This case is the swinging arm of a robot vacuum's right wheel; 100,000 a year. Datum: pivot axis on the motor's face; x rearward, y up, z outboard.

- Motor: 24.4 across, behind z 0, boss 6.4, M3 holes at y ±8.5.
- Pivot bearing: 29.1 bore, z -2.6 to -0.6.
- Gear pins: 2 x 20 from z 1, at x 12.6, 25.2, 37.8; gear undersides z 2.7, 6.1, 9.5.
- Axle at x 54: stepped bush 10 x 5 from z 2.6; gear radius 13, up to z 18.9.
- Cover: at z 20, 2.2 screws at x 12 and 40, y ±12.8. Its 9 mm journal turns in a second pivot bearing, z 25 to 27.
- Upper stop: pad at (50, 16), z 17.
- Roof: y 17 to 19. Its slot, z -0.35 to 3.6, ends at x 12 and should stop a 22-degree drop. A notch beside it, x -3.8 to 0.8, z 2.5 to 9.5, lets the switch's lug through when the roof is put on.
- Spring: 10 N rearward at (1.5, 26), z 1.5.
- Switch lever: (5.6, 22), z 6 to 9, pressed near full drop.

Wheel load 25 N at z 35. Keep grease in.

One ABS moulding can be gearbox, arm and bearing at once.

It is a closed bowl with round ends of about 16 radius, which just meets the upper stop. The floor is 2 thick and the walls about 2. The cavity's 14 radius clears the largest gear by 1.

On the motor side a sleeve, 28.8 outside, fits closely round the motor and turns in the 29.1 bearing, so motor and pivot share one axis.

Inside, posts of 4.6 carry the second and third gears at their levels, and the first runs just above the floor. The pins slip into 2.02 bores. A 13.6 boss takes the bush with 0.06 of press, and a collar heat staked into the bush's step keeps it there. Four screw posts reach the cover.

A fin, 8 wide and 3 thick, rises through the roof's slot. It holds the spring in a 3 mm eye and stops the drop. At its root 10 N x 10 bends it with only 100 / 32 = 3 MPa. A lug on it reaches z 9 to press the switch.

CAD program (FreeCAD, mm):

```python
"""Right gear case."""

import math

import FreeCAD as App
import Part
from FreeCAD import Vector

THIN = 2
DRAFT = 1
LOW_DRAFT = 0.5
THIN_BLEND = 1
RIB_BLEND = 0.6
SMALL_PILOT = 1.75
SMALL_BOSS_D = 4.4
SIDES = (1, -1)                                          # above and below the arm's centre line
MODULE = 0.6
PINION_TEETH, CLUSTER_TEETH, OUTPUT_TEETH = 12, 30, 42
GEAR_LEVEL = 3.4
FIRST_LEVEL = 2.7
STAGE = MODULE * (PINION_TEETH + CLUSTER_TEETH) / 2
ARM_L = 3 * STAGE + MODULE * (PINION_TEETH + OUTPUT_TEETH) / 2
GEAR_PINS = [(STAGE * (k + 1), FIRST_LEVEL + GEAR_LEVEL * k) for k in range(3)]  # along the arm, level
CASE_R = 16
CASE_H = 20
SLEEVE_D = 28.8
CASE_SCREWS = [(u, s * 12.8) for u in (12, 40) for s in SIDES]
MOTOR_D = 24.4
MOTOR_HOLES = [(0, s * 8.5) for s in SIDES]
AXLE_D = 5
BUSH_D = 10
BUSH_L = 5
BUSH_STEP = 0.6
INNER_BUSH_Z = 2.6
FIN_W, FIN_T, SPRING_R = 8, 3, 26
FIN_EYE_R = 1.5
LUG_AT = (-1.5, 22.3)
LUG_D = 3.6
LUG_L = 6

UP = Vector(0, 0, 1)


def lean(height, draft=LOW_DRAFT):
    return abs(height) * math.tan(math.radians(draft))


def arm_body(r, z0, z1, draft=DRAFT, tip=0):
    """The arm's outline from z0 up or down to z1; it narrows by its draft from r at z0. tip is its blend at z1."""
    r1 = r - lean(z1 - z0, draft)
    section = Part.Face(Part.makePolygon([
        Vector(0, -r, z0), Vector(0, r, z0), Vector(0, r1, z1), Vector(0, -r1, z1), Vector(0, -r, z0)]))
    half = Part.Face(Part.makePolygon([
        Vector(0, 0, z0), Vector(0, r, z0), Vector(0, r1, z1), Vector(0, 0, z1), Vector(0, 0, z0)]))
    end = half.revolve(Vector(0, 0, 0), UP, 180)
    far_end = end.rotated(Vector(ARM_L / 2, 0, 0), UP, 180)
    body = section.extrude(Vector(ARM_L, 0, 0)).fuse([end, far_end]).removeSplitter()
    if tip:
        body = body.makeFillet(tip, [e for e in body.Edges if abs(e.CenterOfMass.z - z1) < 0.001])
    return body


def turned(profile, at=((0, 0),)):
    """Revolves a profile of (radius, z) about an upright axis at each point; a third number blends that corner."""
    points = [Vector(corner[0], 0, corner[1]) for corner in profile]
    edges, joins = [], []
    for k, corner in enumerate(profile):
        p = points[k]
        blend = corner[2] if len(corner) == 3 else 0
        if not blend:
            joins.append((p, p))
            continue
        a = (points[k - 1] - p).normalize()
        b = (points[(k + 1) % len(points)] - p).normalize()
        half = a.getAngle(b) / 2
        start = p + a * (blend / math.tan(half))
        end = p + b * (blend / math.tan(half))
        middle = p + (a + b).normalize() * (blend / math.sin(half) - blend)
        edges.append(Part.Arc(start, middle, end).toShape())
        joins.append((start, end))
    for k in range(len(joins)):
        edges.append(Part.LineSegment(joins[k - 1][1], joins[k][0]).toShape())
    section = Part.Face(Part.Wire(Part.sortEdges(edges)[0]))
    body = section.revolve(Vector(0, 0, 0), UP, 360)
    return [body.translated(Vector(x, y, 0)) for x, y in at]


def posts(at, z0, z1, d, draft=LOW_DRAFT, root=0, tip=0):
    """Round bosses from their root z0 to their free end z1, where they are d across. root and tip are their blends."""
    r, sole = d / 2 + lean(z1 - z0, draft), z0 - 0.2 if z1 > z0 else z0 + 0.2
    foot = [(0, sole), (r + root + 0.1, sole), (r + root + 0.1, z0)] if root else [(0, z0)]
    return turned([*foot, (r, z0, root), (d / 2, z1, tip), (0, z1)], at)


def holes(at, mouth, bottom, d):
    """Straight holes."""
    return [Part.makeCylinder(d / 2, bottom - mouth, Vector(x, y, mouth)) for x, y in at]


def bush_seat(body, mouth, bottom, end):
    """A lead-in, a press of 0.06 down to a shoulder, and a way on for the axle. A collar at the mouth is heat staked into the bush's step."""
    r, grip = BUSH_D / 2 - 0.03, (bottom + mouth) / 2
    body = body.cut(turned([
        (0, mouth), (r + 0.15, mouth), (r, grip), (r, bottom + BUSH_STEP), (r - 0.4, bottom),
        (AXLE_D / 2 + 0.5, bottom), (AXLE_D / 2 + 0.3, end), (0, end)], [(ARM_L, 0)]))
    inner, outer, face = BUSH_D / 2 - BUSH_STEP, r + 0.3, mouth - BUSH_STEP
    collar = turned([(inner, mouth), (outer, mouth), (outer - 0.1, face), (inner + 0.1, face)], [(ARM_L, 0)])
    return body.fuse(collar).removeSplitter()


side = 1

case = arm_body(CASE_R + 0.1, 0, FIN_T, 0)
case = case.fuse(arm_body(CASE_R + 0.1, FIN_T, CASE_H, 0.6)).removeSplitter()

fin_sides = Part.makePolygon([
    Vector(-FIN_W / 2, side * SPRING_R, 0),
    Vector(-FIN_W / 2, side * (CASE_R - 1), 0),
    Vector(FIN_W / 2, side * (CASE_R - 1), 0),
    Vector(FIN_W / 2, side * SPRING_R, 0)])
fin_end = Part.Arc(
    Vector(FIN_W / 2, side * SPRING_R, 0),
    Vector(0, side * (SPRING_R + FIN_W / 2), 0),
    Vector(-FIN_W / 2, side * SPRING_R, 0)).toShape()
fin = Part.Face(Part.Wire([*fin_sides.Edges, fin_end])).extrude(Vector(0, 0, FIN_T))
fin = fin.cut(Part.makeCylinder(FIN_EYE_R, FIN_T, Vector(0, side * SPRING_R, 0)))
case = case.fuse(fin).removeSplitter()
case = case.fuse(posts([(LUG_AT[0], side * LUG_AT[1])], FIN_T, FIN_T + LUG_L, LUG_D)).removeSplitter()

case = case.cut(arm_body(CASE_R - 1.8, CASE_H, THIN, 0.6, tip=THIN_BLEND))
case = case.fuse(turned([
    (MOTOR_D / 2 + 0.1, 0, RIB_BLEND), (0, 0), (0, 0.2), (SLEEVE_D / 2, 0.2),
    (SLEEVE_D / 2 - 0.05, -5), (SLEEVE_D / 2 - 0.5, -5.5),
    (MOTOR_D / 2 + 0.6, -5.5), (MOTOR_D / 2 + 0.15, -5)])).removeSplitter()
case = case.cut(holes([(0, 0)], 0, THIN, 6.5))
case = case.cut(holes(MOTOR_HOLES, 0, THIN, 3.2))

for u, level in GEAR_PINS:
    case = case.fuse(posts([(u, 0)], THIN, level - 0.1, 4.6, root=RIB_BLEND if level > FIRST_LEVEL else 0)).removeSplitter()
    grip = min(3.8, level - 0.6)
    case = case.cut(turned([(0, level), (1.15, level), (1.01, grip), (1.01, 1), (0, 1)], [(u, 0)]))  # the pin is captive between case and cover

case = case.fuse(posts([(ARM_L, 0)], THIN, INNER_BUSH_Z + BUSH_L, BUSH_D + 3.6, DRAFT, root=THIN_BLEND)).removeSplitter()
case = bush_seat(case, INNER_BUSH_Z + BUSH_L, INNER_BUSH_Z, THIN - 0.2)
case = case.fuse(posts(CASE_SCREWS, THIN, CASE_H, SMALL_BOSS_D, root=RIB_BLEND)).removeSplitter()
case = case.cut(posts(CASE_SCREWS, CASE_H, CASE_H - 7, SMALL_PILOT - 0.1, DRAFT * 0.8))

result = case
Part.show(result)
```
